This piece closes a toy submarine's hull aft and carries its stern gear. Datum: nose on the hull's axis; x aft, z up, mm.

- Hull tube: oval spigot 27.2 x 29.2, x 72.5 to 75, top notch 2.1 wide; skin 30 x 32.
- Two motors 6 x 14: front faces x 104.5, y ±7, z 0. Shafts 1 mm, seals 4.5 x 1.6.
- Propellers 10 across, x 112 to 116.2.
- Ballast plate: ends x 78.85, 16 wide, z -9.9 to -4.9; 85 N aft in a fall.
- Rudder: vertical 2.2 stock at x 108.4, with a 1.5 x 1 O-ring above z -0.4.
- Guard: jaws 1.8 apart, y ±13.2 to 14.5, from x 108.8; post on z -5.4, x 112.6 to 114.3; tongue on z 0.85.
- Contact pins 1.2: x 76.6 above, where it also holds a deck end, 10 wide; x 96 below.
- Up to three trim weights, 7.5 x 4.7 x 0.5, at x 102, reachable from below.
- 50 N squeeze; 10 kPa.
- 200,000 yearly.

Two motors side by side set the form: the oval hull parts into two nacelles 8.6 mm across, which leave about 1.3 mm of wall round each 6.05 mm seat.

It is moulded in ABS, parted through the stern planes. One side core from ahead carries a stepped pin for each motor. The pin forms seat, 4.2 mm seal gland and shaft way in one piece, so they are concentric without machining.

The skeg is about 4 mm thick where it holds the rudder's 2.35 mm eye and the weights' slot. It thins to 2.4 mm beside the propellers, whose tips reach to 2 mm from the middle plane, so about 0.8 mm stays clear.

The planes are 1.7 mm thick and fit the guard's jaws. Two floor ribs stop the ballast: 85 N / (2 x 1.1 x 3.4 mm) = 11 MPa. The weights' slot has a vent upward between the nacelles, so that no air stays in it.

CAD program (build123d, mm):

```python
"""Tail cone. Tail cone that parts into two nacelles, with the stern planes, the skeg and the aft ballast's stops."""

import math
from functools import cache
from build123d import *

LENGTH = 122
WIDTH = 30
HULL_Y, HULL_Z = WIDTH / 2, 16  # half axes of the oval middle body
BOW_X = 22.5
TAIL_X = 72.5
NACELLE_X = 103.5
TIP_X = 111
SHAFT_Y, NACELLE_R, TIP_R = 7, 4.3, 1.4
TAIL_ROWS = (  # x, half width, half height, centre of each lobe, half height of the waist between the lobes
    (TAIL_X, HULL_Y, HULL_Z, 0, HULL_Z), (76.5, 14.65, 15.35, 0.4, 15.35), (81, 14.1, 14, 1.2, 14), (85.5, 13.35, 12.1, 2.4, 12.1), (89.5, 12.7, 10.1, 3.8, 10.1),
    (93.5, 12.2, 7.9, 5.2, 7.6), (97, 11.85, 6.2, 6.2, 5.2), (100.5, 11.55, 5, 6.7, 2.8), (NACELLE_X, SHAFT_Y + NACELLE_R, NACELLE_R, SHAFT_Y, 1))
WALL = 1.2
CAP_WALL = 1
RIB = 1
DRAFT = 1.5
CORE_DRAFT = 0.6
GAP, LEAD_IN = 0.05, 0.3  # glue gap and play between mouldings, on each side; chamfer on spigots and bores
PLAY = 0.15  # across a seat or slot that takes a bought or stamped part
LINE_W = 0.45
LINE_D = 0.2
TAIL_RINGS = (89.5, 97.8)
LAP = 2.5
SPIGOT_IN = 1.4
FORE_END = BOW_X - LAP
AFT_END = TAIL_X + LAP
DUCT_X, DUCT_R = 55.2, 6.7
KEY_W, KEY_L, KEY_Z = 2, 1.2, 13.6  # keys that clock bow and tail within 0.2 degrees; KEY_L: how far they enter the spigots
DECK_Y = 5
DECK_FOOT = 15
TAIL_RIB_X = 73.6
DECK_RIB_Z = 16.5
PLANE_T, PLANE_ROOT, PLANE_X1, PLANE_Y, REBATE_X, EDGE_R = 1.7, ((96, 11.4), (97.5, 13)), 110.8, 14.5, 109.9, 0.35
SKEG_Y, SKEG_X0, SKEG_Z, HEEL_X0, HEEL_X1, HEEL_Z, HEEL_TOP = 2.1, 88, -10.2, 111.4, 114.3, -7.9, -5.4
SKEG_TAPER, HEEL_Y = (110.3, 112.2), 1.2  # the skeg thins to its heel, and so stays 0.7 inside the blades' tips wherever the shafts float
RING_X = 112.6
SIDE_RAIL_W = 1.3
POST_LEAN = 0.5
FORK_Y = PLANE_Y - SIDE_RAIL_W
FORK_X0 = 108.8
RUDDER_X = 108.4
EYE_D = 2.35
EYE_L = 2.5
FRICTION_D = 3.2
FRICTION_Z = -0.4
MOTOR_D = 6
MOTOR_X = 104.5
SEAT_D = MOTOR_D + GAP  # a motor's seat at its floor; one pin moulds it with the gland
GLAND_D, GLAND_L, GREASE_D, GREASE_L, SHAFT_WAY_D = 4.2, 1.8, 2.4, 1.6, 1.45
AFT_BALLAST_L = 15.7
AFT_BALLAST_X0 = DUCT_X + DUCT_R + WALL + GAP
STOP_Y, STOP_T, TAIL_STOP_Z = 2.5, 1.1, -6.5  # two ribs in the bow and two in the tail butt the plates' outer ends
KEEL_WEIGHT = (15.5, 4.7, 0.5)
SKEG_WEIGHT, SKEG_WEIGHT_X, SKEG_ROOM = (7.5, *KEEL_WEIGHT[1:]), 102, 3  # each takes 0.11 g off the reserve, 50 behind the buoyancy, and lifts the bow 2 degrees
SKEG_SLOT = (SKEG_WEIGHT[0] + PLAY, SKEG_ROOM * SKEG_WEIGHT[2] + PLAY, SKEG_WEIGHT[1] + PLAY)  # in the skeg's underside
SKEG_VENT_X, SKEG_VENT_D = 104.6, 1.2  # its air leaves upward, between the nacelles
PIN_XS = (17, 76.6)
PIN_PADS = (13.2, KEY_Z)
STUD_X = 96  # the third, under the skeg
TRENCH_W, TRENCH_Z = 1.8, -6.6  # the trench in the tail's floor in which that one takes its terminal
PIN_D = 1.2
PIN_PAD_W = 3
SIDES = (-1, 1)
FAR = 30  # reaches past the hull on every side
TOUCH = 0.02  # play of a part that lies on its seat


def slope(angle):
    return math.tan(math.radians(angle))


def across(x):
    return Plane.YZ.offset(x)


def block(x0, x1, y0, y1, z0, z1):
    return Solid.make_box(abs(x1 - x0), abs(y1 - y0), abs(z1 - z0), Plane((min(x0, x1), min(y0, y1), min(z0, z1))))


def rod(start, end, d, end_d=None):
    """A cylinder from point to point, or a cone if its far end has another diameter."""
    way = Vector(end) - Vector(start)
    plane = Plane(start, z_dir=way)
    return Solid.make_cone(d / 2, end_d / 2, way.length, plane) if end_d else Solid.make_cylinder(d / 2, way.length, plane)


def bore(mouth, floor, d, floor_d=None):
    """A hole with a lead-in at its mouth."""
    way = (Vector(floor) - Vector(mouth)).normalized()
    lead = min(LEAD_IN, d / 6)
    return [rod(mouth, floor, d, floor_d), rod(mouth, Vector(mouth) + way * 1.5 * lead, d + 2 * lead, d - lead)]


def rib(x0, x1, y, z, w, h):
    """A rib along x, w by h at x0, that grows toward x1 by the core's draft."""
    grow = 2 * abs(x1 - x0) * slope(CORE_DRAFT)
    return Solid.make_loft([Wire.make_rect(w + g, h + g, Plane((x, y, z), x_dir=(0, 1, 0), z_dir=(1, 0, 0))) for x, g in ((x0, 0), (x1, grow))], ruled=True)


def upright(x, z0, z1, length, w):
    """A block on the middle plane, length by w at z0, that grows toward z1 by the core's draft."""
    grow = 2 * abs(z1 - z0) * slope(CORE_DRAFT)
    return Solid.make_loft([Wire.make_rect(length + g, w + g, Plane((x, 0, z))) for z, g in ((z0, 0), (z1, grow))], ruled=True)


def outline(x, wide, high, lobe=0, waist=0, steps=10):
    """A section of the hull: an oval, or two lobes with a blended waist between them."""
    r = wide - lobe
    low = min(waist / high, 0.9999) * r if lobe else r
    blend = (lobe**2 + low**2 - r**2) / (2 * (r - low)) if lobe else 0
    lean = math.asin(lobe / (r + blend))
    quarter = []
    for k in range(steps + 1):
        run = k / steps * (blend * lean + r * (lean + math.pi / 2))
        if run < blend * lean:
            y, z = blend * math.sin(run / blend), low + blend * (1 - math.cos(run / blend))
        else:
            turn = (run - blend * lean) / r - lean
            y, z = lobe + r * math.sin(turn), r * math.cos(turn)
        quarter.append((y, z * high / r))
    half = [(y, -z) for y, z in quarter] + quarter[-2:0:-1]
    points = [Vector(x, side * y, side * z) for side in (1, -1) for y, z in half]
    return Wire(Edge.make_spline(points, periodic=True, parameters=list(range(len(points) + 1))))


@cache
def skin(rows, inset=0):
    """The bow or the tail lofted through its rows, or what lies an inset under that skin."""
    sections = []
    for k, (x, wide, high, *lobes) in enumerate(rows):
        a, b = rows[max(k - 1, 0)], rows[min(k + 1, len(rows) - 1)]
        less_y, less_z = (inset * math.hypot(1, (b[i] - a[i]) / (b[0] - a[0])) for i in (1, 2))
        sections.append(outline(x, wide - less_y, high - less_z, *((lobes[0], lobes[1] - less_z) if lobes else ())))
    return Solid.make_loft(sections)


def barrel(x0, x1, inset=0, end_inset=None):
    """The oval middle body from x0 to x1, an inset under the skin; it tapers if the inset at x1 differs."""
    with BuildPart() as body:
        with BuildSketch(across(x0)):
            Ellipse(HULL_Y - inset, HULL_Z - inset)
        if end_inset is None:
            extrude(amount=x1 - x0)
        else:
            with BuildSketch(across(x1)):
                Ellipse(HULL_Y - end_inset, HULL_Z - end_inset)
            loft(ruled=True)
    return body.part


def ring_line(x, y0=-FAR, y1=FAR):
    return block(x - LINE_W / 2, x + LINE_W / 2, y0, y1, -FAR, FAR)


def ridge(x0, x1, half, top, inset=0, blend=0, crown=0):
    """A straight length of deck or keel with drafted flanks; a blend sweeps their feet into the hull."""
    up = math.copysign(1, top)
    flank = lambda z: half - inset - (z - DECK_FOOT) * slope(DRAFT)
    crest, root = abs(top) - inset, 11
    eaves = crest - flank(crest) * slope(crown)
    with BuildPart() as body:
        with BuildSketch(across(x0)) as section:
            with BuildLine():
                if blend:
                    foot = HULL_Z * math.sqrt(1 - ((half + blend) / HULL_Y) ** 2) - 2 * GAP
                    knee = foot + 1.7 * blend
                    Polyline((0, up * crest), (flank(eaves), up * eaves), (flank(knee), up * knee))
                    TangentArc((flank(knee), up * knee), (half + blend, up * foot), tangent=(slope(DRAFT), -up))
                    Polyline((half + blend, up * foot), (half + blend, up * root), (0, up * root))
                else:
                    Polyline((0, up * crest), (flank(eaves), up * eaves), (flank(root), up * root), (0, up * root))
                mirror(about=Plane.YZ)
            make_face()
            if crown:
                chamfer([v for v in section.vertices() if abs(abs(v.Y) - eaves) < TOUCH], LINE_D)
        extrude(amount=x1 - x0)
    return body.part


def seal_seat(start, way):
    """From a motor's front face at start: the seal's gland with its lead-in, then the mouth of the shaft's way."""
    at = lambda depth: Vector(start) + Vector(way) * depth
    return [*bore(at(0), at(GLAND_L), GLAND_D), rod(at(GLAND_L), at(GLAND_L + GREASE_L), GREASE_D, SHAFT_WAY_D)]


def hull_key(k):
    """The key under the roof of the bow or the tail, with a lead-in at its nose."""
    way, end = -SIDES[k], (FORE_END, AFT_END)[k]
    with BuildPart() as key:
        add(block(PIN_XS[k], end + way * KEY_L, -KEY_W / 2, KEY_W / 2, KEY_Z, HULL_Z - SPIGOT_IN + 2 * GAP))
        chamfer(key.edges().filter_by(Axis.Z).group_by(Axis.X)[-1 if way > 0 else 0], LEAD_IN)
    return key.part


def pin_pad(k):
    """The flat under the roof through which a water contact comes in."""
    way = SIDES[k]
    return block(PIN_XS[k] - way * PIN_PAD_W / 2, PIN_XS[k] + way * PIN_PAD_W, -PIN_PAD_W / 2, PIN_PAD_W / 2, PIN_PADS[k], FAR)


def stop_ribs(x0, x1, top):
    """Two ribs that stand on the floor of the bow or the tail, and butt a ballast plate at x0."""
    return [rib(x0, x1, s * STOP_Y, top - HULL_Z / 2, STOP_T, HULL_Z) for s in SIDES]


def deck_rib(x):
    """Two lugs that square a deck end on the hull."""
    lugs = ridge(x - RIB / 2, x + RIB / 2, DECK_Y - CAP_WALL - 2 * GAP, DECK_RIB_Z).cut(block(x - RIB, x + RIB, -RIB, RIB, 0, FAR))
    return list(lugs.solids())


def skeg_plan(z):
    """The skeg seen from above at that height: it is drafted from the hull's axis down."""
    less = abs(min(z, 0)) * slope(CORE_DRAFT)
    end = HEEL_Y - (LENGTH - SKEG_TAPER[1]) * slope(CORE_DRAFT)
    side = ((SKEG_X0, SKEG_Y - less), (SKEG_TAPER[0], SKEG_Y - less), (SKEG_TAPER[1], HEEL_Y - less), (LENGTH, end - less))
    return Wire.make_polygon([(x, -y, z) for x, y in side] + [(x, y, z) for x, y in side[::-1]])


def heel(gap=0):
    """The rounded aft corner of the skeg, or the rudder's edge a gap behind it."""
    return (HEEL_X0 + gap / 2, SKEG_Z - gap), (HEEL_X1 - 1.2 + gap, SKEG_Z + 0.7 - gap), (HEEL_X1 + gap, HEEL_Z - gap)


def tail_stops():
    return stop_ribs(AFT_BALLAST_X0 + AFT_BALLAST_L + GAP, STUD_X, TAIL_STOP_Z)


def skeg_vent():
    return rod((SKEG_VENT_X, 0, SKEG_Z + SKEG_SLOT[2]), (SKEG_VENT_X, 0, NACELLE_R), SKEG_VENT_D, SKEG_VENT_D + 0.2)


with BuildPart() as tail:
    add(skin(TAIL_ROWS))
    with BuildPart(mode=Mode.SUBTRACT):
        add([ring_line(x) for x in TAIL_RINGS])
        add(skin(TAIL_ROWS, LINE_D), mode=Mode.SUBTRACT)
    # the nacelles' end cones are moulded on, with a groove for their seam
    for s in SIDES:
        with BuildSketch(Plane.XY.shift_origin((0, s * SHAFT_Y, 0))):
            with BuildLine():
                neck, start = NACELLE_R - LINE_D - 0.1, NACELLE_X + LINE_W
                Polyline((TIP_X, TIP_R), (TIP_X, 0), (NACELLE_X - 1, 0), (NACELLE_X - 1, neck), (start, neck), (start, NACELLE_R - 0.1))
                TangentArc((start, NACELLE_R - 0.1), (TIP_X, TIP_R), tangent=(1, -0.22))
            make_face()
        revolve(axis=Axis((0, s * SHAFT_Y, 0), (1, 0, 0)))
    with BuildPart() as planes:
        with BuildSketch():
            edge = (*PLANE_ROOT, (REBATE_X, PLANE_Y), (REBATE_X, FORK_Y - GAP), (PLANE_X1, FORK_Y - GAP))
            Polygon(*[(x, -y) for x, y in edge], *edge[::-1], align=None)
        extrude(amount=PLANE_T / 2, both=True)
        fillet([e for e in planes.edges() if abs(e.center().Y) > PLANE_ROOT[0][1] and e.center().X < FORK_X0 and abs(e.center().Z) > EDGE_R], EDGE_R)
    with BuildPart():
        with BuildSketch(Plane.XZ):
            with BuildLine():
                ThreePointArc(*heel())
                Polyline(heel()[-1], (HEEL_X1, HEEL_TOP), (RING_X - GAP, HEEL_TOP), (RING_X - GAP - POST_LEAN, PLANE_T / 2), (SKEG_X0, PLANE_T / 2), (SKEG_X0, SKEG_Z), heel()[0])
            make_face()
        extrude(amount=SKEG_Y, both=True)
        add(Solid.make_loft([skeg_plan(z) for z in (SKEG_Z, 0, PLANE_T)], ruled=True), mode=Mode.INTERSECT)
    add(deck_rib(TAIL_RIB_X))
    # the dry room
    with BuildPart(mode=Mode.SUBTRACT):
        add(skin(TAIL_ROWS[:-1], WALL))
        split(bisect_by=across(AFT_END), keep=Keep.TOP)
        add([pin_pad(1), *tail_stops()], mode=Mode.SUBTRACT)
        add(rib(STUD_X + TRENCH_W / 2, SKEG_X0, 0, TRENCH_Z / 2, TRENCH_W, -TRENCH_Z))
    add(barrel(TAIL_X, AFT_END, SPIGOT_IN - GAP), mode=Mode.SUBTRACT)
    add(hull_key(1))
    # each nacelle seats a motor, whose face shuts the seal into its gland; the way beyond is packed with grease
    for s in SIDES:
        at, mouth = lambda x: (x, s * SHAFT_Y, 0), TAIL_ROWS[-2][0] - GAP
        add(bore(at(mouth), at(MOTOR_X), SEAT_D + 2 * (MOTOR_X - mouth) * slope(CORE_DRAFT), SEAT_D), mode=Mode.SUBTRACT)
        add(seal_seat(at(MOTOR_X), (1, 0, 0)), mode=Mode.SUBTRACT)
        add(rod(at(MOTOR_X + GLAND_L + GREASE_L), at(TIP_X), SHAFT_WAY_D), mode=Mode.SUBTRACT)
    add(rod((PIN_XS[1], 0, PIN_PADS[1]), (PIN_XS[1], 0, FAR), PIN_D + PLAY), mode=Mode.SUBTRACT)
    add(bore((STUD_X, 0, SKEG_Z), (STUD_X, 0, TRENCH_Z), PIN_D + PLAY), mode=Mode.SUBTRACT)
    add([upright(SKEG_WEIGHT_X, SKEG_Z + SKEG_SLOT[2], SKEG_Z, *SKEG_SLOT[:2]), skeg_vent()], mode=Mode.SUBTRACT)
    add(bore((RUDDER_X, 0, SKEG_Z), (RUDDER_X, 0, SKEG_Z + EYE_L), EYE_D), mode=Mode.SUBTRACT)
    add(rod((RUDDER_X, 0, SKEG_Z + EYE_L), (RUDDER_X, 0, PLANE_T / 2), EYE_D, EYE_D + 0.18), mode=Mode.SUBTRACT)
    add(bore((RUDDER_X, 0, PLANE_T / 2), (RUDDER_X, 0, FRICTION_Z), FRICTION_D), mode=Mode.SUBTRACT)

result = tail.part
```
